When a linear carriage is taken out of its base, nothing holds its row of 4 mm balls in the open groove, and this part must do so without touching anything in normal running. Measured from the middle of the row and the line of ball centres, the facing track has a relief 1.5 wide whose floor is 3.3 mm outward. An end cap at each end of the carriage has a 1 mm hole, 3 deep, that opens away from the carriage 53.6 mm from the middle and 9.5 mm inward of the balls, and a fork beside it with a slot 0.9 high whose floor is 54.5 mm from the middle. Each cap also has a tongue 1.1 wide that lies in the relief from 47.7 to 53.6 mm from the middle and reaches 2.25 outward of the ball centres. The yearly need is 1,200, fitted by hand, in grease.

The only free room in front of the balls is the facing track's relief, so the part is a single spring wire running along it. At 0.8 diameter, centred 2.7 from the ball centres, it keeps 0.3 to the balls, 0.2 to the relief's floor and 0.35 to each side. The caps' tongues are nearer, 0.05 or less from the wire, and the hooks' play of 0.1 in their holes can close that gap. This does no harm, as wire and caps travel together and don't rub.

At both ends the wire turns inward for 12.2, lies in the fork, and hooks back 3.7 into the cap's hole, where about 2.4 engages. The fork keeps the leg level, so the long run can't swing up or down into the track.

Spring steel lets a fitter open the hooks over both caps without bending them for good. Everything lies in one plane with one bend radius of 1.6, so a wire former makes it hook to hook in one pass.

CAD program (build123d, mm):

```python
"""Ball retainer. Spring wire that keeps a loaded row in its groove while the slider is out of the base"""

from build123d import *

TURN_R = 4
WIRE_D, WIRE_REACH, WIRE_BEND = 0.8, 2.7, 1.6  # the ball retainer runs in the base raceway's relief, so far from the ball centres


def mirrored(half):
    return half + [(-u, *rest) for u, *rest in reversed(half)]


SLIDER_L = 92
FACE_X = SLIDER_L / 2
HOOK_Y = -5.5
HOOK_X = 8.9
HOOK_L = 3.7


def retainer_path():
    """Corners (x, y) of the retainer wire, from hook to hook; y = 0 is its long run."""
    x, y = FACE_X + HOOK_X, HOOK_Y - TURN_R - WIRE_REACH
    return mirrored([(x, 0), (x, y), (x - HOOK_L, y)][::-1])


with BuildPart() as wire:
    with BuildLine() as path:
        FilletPolyline(*retainer_path(), radius=WIRE_BEND)
    with BuildSketch(Plane(origin=(*retainer_path()[0], 0), z_dir=(1, 0, 0))):
        Circle(WIRE_D / 2)
    sweep(path=path.line)

result = wire.part
```
